A rotor motor hangs under this plate, which closes the bottom of the pod on a quadcopter's arm. Sizes in mm from the rotor axis, x outward.

- Pod wall above: 73 × 34 outline, corners bevelled 7 × 5.5.
- M2.5 screws at (±25.5,±12.3). The inboard pair enter the arm's clamp, whose edge is at x −15; the outer pair enter posts.
- Motor: four M3 threads on a 25 circle, at 45° to x; screws may enter 4 at most. Its 4 shaft stands 0.6 proud of the mounting face.
- A nylon lead guide, 13.4 × 9.4 with round ends, long side across, passes through at x 27.
- A speed controller lies on a 24 × 11 × 2 thermal pad at x 4, and must lose its heat here.
- Lift 22 N upward, motor torque 0.45 N m.
- Outdoor use; 480 a year.

The plate has to carry lift and spread the controller's heat, so it is metal: 1.5 mm 6061-T6, laser-cut and tumbled.

Taking the clamp alone as support, lift bends it by 22 N × 15 mm = 0.33 N m at the clamp's edge. Over the full 34 mm width that is 26 MPa, a tenth of the yield strength.

The thickness also suits the motor: M3 × 5 screws enter it by 3.5 mm, inside the 4 mm limit. Their low heads, 1.65 mm high, lie beside the thermal pad and under the controller, which the 2 mm pad lifts clear.

A 9 mm opening clears the shaft's end. The slot for the lead guide is 13.8 × 9.8 mm, 0.2 mm larger all round. The outline matches the pod wall, so no edge stands out to catch grass.

CAD program (CadQuery, mm):

```python
"""Motor plate."""

from math import cos, radians, sin
import cadquery as cq

SHEET = 1.5
AZIMUTHS = (315, 45, 135, 225)  # of the motor's screws
PLAY = 0.2
M3_CLEAR = 3.4
M25_CLEAR = 2.9
POD_L = 73
POD_W = 34
POD_BEVEL = (7, 5.5)
POD_SCREW_X, POD_SCREW_Y = 25.5, 12.3
PHASE_SLOT_X, PHASE_SLOT, LINER = 27, (11, 7), 1.2  # way of the motor's leads, and the nylon wall that lines it
MOTOR_PCD = 25
MOTOR_OPENING = 9


def turned(x, y, angle):
    a = radians(angle)
    return x * cos(a) - y * sin(a), x * sin(a) + y * cos(a)


POD_HOLES = [(x, y) for x in (-POD_SCREW_X, POD_SCREW_X) for y in (-POD_SCREW_Y, POD_SCREW_Y)]
MOTOR_HOLES = [turned(MOTOR_PCD / 2, 0, a) for a in AZIMUTHS]


def symmetric(half):
    """The corners on +x, then their mirror images."""
    return half + [(-x, y) for x, y in reversed(half)]


def pod_plan():
    x, y, (dx, dy) = POD_L / 2, POD_W / 2, POD_BEVEL
    return symmetric([(x - dx, -y), (x, dy - y), (x, y - dy), (x - dx, y)])


slot_length, slot_width = (size + 2 * (LINER + PLAY) for size in PHASE_SLOT)

plate = (
    cq.Workplane("XY")
    .polyline(pod_plan())
    .close()
    .extrude(SHEET)
    .edges("|Z")
    .fillet(2)
    .faces(">Z")
    .workplane(origin=(0, 0, 0))
    .pushPoints(POD_HOLES)
    .hole(M25_CLEAR)
    .pushPoints(MOTOR_HOLES)
    .hole(M3_CLEAR)
    .pushPoints([(0, 0)])
    .hole(MOTOR_OPENING)
    .pushPoints([(PHASE_SLOT_X, 0)])
    .slot2D(slot_length, slot_width, 90)
    .cutThruAll()
)

result = plate
```
